Eight guide wheels run on a square mast that stands corner-on. Each needs a holder between the mast and a carriage plate. Take the mast's axis as datum, with x toward the plate and y toward the side.

The plate's inner face is at x = 87. It has two 9 mm holes for M8 screws at y = 62, 12 mm above and below the axle screw's height. Two 6 mm pins at y = 34 and 84 stand 9 mm out of it. The mast's face lies at 45 degrees, 60 mm from the axis.

The wheel's axle runs parallel to that face, 100 mm from the mast's axis. Its hub starts 12.5 mm from the face's middle and extends toward the side corner. An M10 axle screw reaches 17 mm into the holder. The wheel carries 1.6 kN standing, and I allow 2.5 kN in a reversal. We need 1,200 a year, preferably all alike.

All the angles lie in one plane, so the holder can be a slice of a constant section. I saw it 40 mm high from aluminium 6063-T6 section, then drill and tap it in a jig. No angled face has to be milled.

One flat bears on the plate from y = 22 to 102. A 45-degree flat takes the hub's end and sets the axle parallel to the mast's face. A third flat stays 20 mm clear of the mast's face. Near y = 22 the section thins to a 14 mm heel, which still houses a pin.

The pins enter 6.1 mm holes, 10.5 mm deep, and fix the position; two M8 threads, 15 mm deep, clamp the block. The M10 axle thread is 20 mm deep and passes between the M8 holes. The block is the same above and below its middle, so it can be turned over to serve all eight places.

The model, in build123d:

```python
"""Roller block. About the mast's axis. Pinned and screwed to a cheek, it holds a roller square to the mast's face."""

import math
from build123d import *

SIDES = (-1, 1)
X, Y, Z = Vector(1, 0, 0), Vector(0, 1, 0), Vector(0, 0, 1)
PITCH = {3: 0.5, 4: 0.7, 5: 0.8, 6: 1, 8: 1.25, 10: 1.5, 12: 1.75}  # metric coarse
POINT = 0.3  # a drill's point, by its diameter
MAST = 120
CHEEK_IN = 87
ROLLER_D = 80
ROLLER_SEAT = 12.5
AXLE_TAP = 20
HOLDER_Y, HOLDER_H, HOLDER_HEEL, HOLDER_IN = (22, 102), 40, 14, 80  # the block under each roller; its inner face, from the mast's middle
HOLDER_SCREW_Y, HOLDER_SCREWS_APART, HOLDER_TAP, HOLDER_PINS, HOLDER_PIN = 62, 24, 15, (34, 84), (6, 20)


def facing(point, way, x=None):
    """The place at a point whose z points the given way."""
    return Location(Plane(point, x_dir=x, z_dir=way))


def turned(outline):
    """The body of revolution about z with these corners (diameter, z)."""
    with BuildPart() as part:
        with BuildSketch(Plane.XZ):
            with BuildLine():
                Polyline([(d / 2, z) for d, z in outline], close=True)
            make_face()
        revolve(axis=Axis.Z)
    return part.part


def tap_drill(d):
    return round(d - PITCH[d] + 0.01, 1)


def drilled(d, depth):
    """A blind hole down from z = 0."""
    return turned([(0, 0), (d, 0), (d, -depth), (0, -depth - POINT * d)])


def port(d, depth, core, floor):
    """A blind tapped hole down from z = 0, drilled on to the floor."""
    return turned([(0, 0), (d, 0), (d, -depth), (core, -depth), (core, -floor), (0, -floor - POINT * core)])


def tapped(d, depth):
    return port(d, depth, tap_drill(d), depth + 3 * PITCH[d])


CUT = Mode.SUBTRACT
HOLDER_SCREWS = [(HOLDER_SCREW_Y, s * HOLDER_SCREWS_APART / 2) for s in SIDES]


def off_mast(out, along):
    """From the mast's middle: out through one of its faces, and along that face toward the side corner."""
    return (out - along) / math.sqrt(2), (out + along) / math.sqrt(2)


AXLE_SEAT = facing(off_mast((MAST + ROLLER_D) / 2, ROLLER_SEAT), Y - X, Z)
HOLDER_PIN_SEATS = [facing((CHEEK_IN, y, 0), X) for y in HOLDER_PINS]
HOLDER_PIN_HOLE = (HOLDER_PIN[0] + 0.1, HOLDER_PIN[1] / 2 + 0.5)


def holder_section():
    (y0, y1), heel = HOLDER_Y, CHEEK_IN - HOLDER_HEEL
    return [(CHEEK_IN, y0), (CHEEK_IN, y1), (y1 - ROLLER_SEAT * math.sqrt(2), y1), off_mast(HOLDER_IN, ROLLER_SEAT), (heel, HOLDER_IN * math.sqrt(2) - heel), (heel, y0)]


with BuildPart() as holder:
    with BuildSketch():
        Polygon(*holder_section(), align=None)
    extrude(amount=HOLDER_H / 2, both=True)
    with Locations(AXLE_SEAT):
        add(tapped(10, AXLE_TAP), mode=CUT)
    with Locations([facing((CHEEK_IN, *p), X) for p in HOLDER_SCREWS]):
        add(tapped(8, HOLDER_TAP), mode=CUT)
    with Locations(HOLDER_PIN_SEATS):
        add(drilled(*HOLDER_PIN_HOLE), mode=CUT)

result = holder.part
```
